This is the rear end of a magnetic piston in a 32 mm bore. It takes the air's push, up to 483 N at 6 bar, and ties the magnet's steel parts together. Datum: its rear face, z forward.

- Piston seal 32 x 24 x 3.25, needing a 3.5 mm groove, and behind it a split guide ring, 29 mm inside and 2.5 wide.
- Steel sleeve: seats at z 10, with a ledge 2.1 thick and an 18 mm hole to centre on. A plate lies on the ledge at z 12.1 and must clamp it.
- Steel core: 8.94 mm stub down to z 6.1, tapped M5.
- M5 x 10 cap screw from the rear, 2 kN of clamp. Its head must end at z -2.
- O-ring 9 x 1.5 round the stub, to stop leakage along the screw.

Keep it light and do not let it shunt the magnet. 1,500 a year.

Light and non-magnetic means aluminium; 6061-T6 turns cleanly. Both grooves, the pilot and the socket are cut in one chucking, so seal, guide ring and sleeve share one axis.

The disc is 31.6 mm across, 0.2 mm clear of the bore all round, so only the guide ring and the seal touch it. The ring's groove is centred at z 2.5 and the seal's at z 6.8, which leaves 1.2 mm of wall between them.

A 17.94 mm pilot centres the sleeve. It ends at z 11.8, 0.3 mm short of the plate, and the stub's socket is 0.3 mm deeper than the stub. The screw's force can therefore only go through the sleeve's ledge.

The head sits in a 3 mm recess. Under it 2.8 mm of web carries 2,000 / (π x 9 x 2.8) = 25 MPa in shear. The O-ring's gland seals on the stub's side, so the clamp gap does not matter.

CAD program (build123d, mm):

```python
"""Piston disc. Carries the piston seal and the rear wear ring, and centres the sleeve. Origin: middle of its rear face."""

from build123d import *

EDGE = 0.3  # edge break and lead-in
FINE_EDGE = 0.2
CLOSE_PLAY = 0.06  # on diameter, off the shaft; nickel on the steel parts takes 0.01 of it
SEAM_Z = 50.5
HOUSING_L = 21
PAD_H = 9
TOP_Z = SEAM_Z + HOUSING_L
HEIGHT = TOP_Z + PAD_H
BORE = 32
STROKE = 20
FLOOR_Z = 12  # blind bore
GLAND_H = 1.2
TIE_HOLE_D = 5.5
HEAD_ROOM_D = 9.5
TREAD_H = 0.5
FACE_Z = HEIGHT - TREAD_H
FACE_T = 0.9
REAR_DAMPER_T = 2.8
REAR_SEAT_DEPTH = 2
LATCH_T = 4.5
DISC_D, DISC_T = 31.6, 10
SEAL_ROOT_D, SEAL_GROOVE_W, SEAL_AT = 24, 3.5, 6.8  # groove of a 32 x 24 x 3.25 piston seal
HEAD_RECESS = 3
STUB_D, STUB_L = 9, 10
CENTRE_GLAND_D, CENTRE_GLAND_DEPTH = STUB_D + 2 * GLAND_H, 1.8  # seals radially, whatever the clamp gap is
CLAMP_GAP = 0.3  # stub and ring plate stop short of the disc, so the plate clamps the sleeve's ledge
MAGNET_L = 25
POLE_GAP = 0.6  # outer pole to the inside of the face as the collar meets the damper, which gives 0.2 in a 6 bar stroke
CORE_SETBACK = 0.1  # of core and magnets; a pole that stood far past the magnets would saturate
LEDGE_BORE, PLATE_T = 18, 4
WEAR_ROOT_D = 29
WEAR_GROOVE_W = 2.7
DISC_WEAR_AT = 2.5
DISC_Z = FLOOR_Z + LATCH_T - REAR_SEAT_DEPTH + REAR_DAMPER_T
SLEEVE_Z = DISC_Z + DISC_T
POLE_Z = FACE_Z - FACE_T - POLE_GAP - STROKE
MAGNET_Z = POLE_Z - CORE_SETBACK - MAGNET_L
PLATE_Z = MAGNET_Z - PLATE_T
LEDGE_T = PLATE_Z - SLEEVE_Z
DISC_L = DISC_T + LEDGE_T - CLAMP_GAP  # with the pilot that centres the sleeve


class Turned(BasePartObject):
    """A half section (radius, z) revolved about Z."""

    def __init__(self, *points, mode=Mode.ADD):
        with BuildPart() as turned:
            with BuildSketch(Plane.XZ):
                Polygon(*points, align=None)
            revolve(axis=Axis.Z)
        super().__init__(turned.part, mode=mode)


def groove(root_d, outer_d, z, width):
    """Half section of a ring groove centred on z."""
    return [(root_d / 2, z - width / 2), (outer_d / 2, z - width / 2),
            (outer_d / 2, z + width / 2), (root_d / 2, z + width / 2)]


PILOT_R = (LEDGE_BORE - CLOSE_PLAY) / 2
DISC_OUTSIDE = [(DISC_D / 2 - EDGE, 0), (DISC_D / 2, EDGE), (DISC_D / 2, DISC_T - EDGE), (DISC_D / 2 - EDGE, DISC_T),
                (PILOT_R, DISC_T), (PILOT_R, DISC_L - EDGE), (PILOT_R - EDGE, DISC_L)]
DISC_REAR = [(HEAD_ROOM_D / 2 + EDGE, 0), (HEAD_ROOM_D / 2, EDGE), (HEAD_ROOM_D / 2, HEAD_RECESS),
             (TIE_HOLE_D / 2, HEAD_RECESS)]
GLAND_FLOOR = DISC_L - CENTRE_GLAND_DEPTH
STUB_SOCKET = STUB_L - PLATE_T
DISC_FRONT = [(TIE_HOLE_D / 2, DISC_L - STUB_SOCKET), (STUB_D / 2, DISC_L - STUB_SOCKET),
              (STUB_D / 2, GLAND_FLOOR - FINE_EDGE), (STUB_D / 2 + FINE_EDGE, GLAND_FLOOR),
              (CENTRE_GLAND_D / 2, GLAND_FLOOR), (CENTRE_GLAND_D / 2, DISC_L - EDGE), (CENTRE_GLAND_D / 2 + EDGE, DISC_L)]

with BuildPart() as disc:
    Turned(*DISC_OUTSIDE, *DISC_FRONT[::-1], *DISC_REAR[::-1])
    Turned(*groove(SEAL_ROOT_D, BORE, SEAL_AT, SEAL_GROOVE_W), mode=Mode.SUBTRACT)
    Turned(*groove(WEAR_ROOT_D, BORE, DISC_WEAR_AT, WEAR_GROOVE_W), mode=Mode.SUBTRACT)

result = disc.part
```
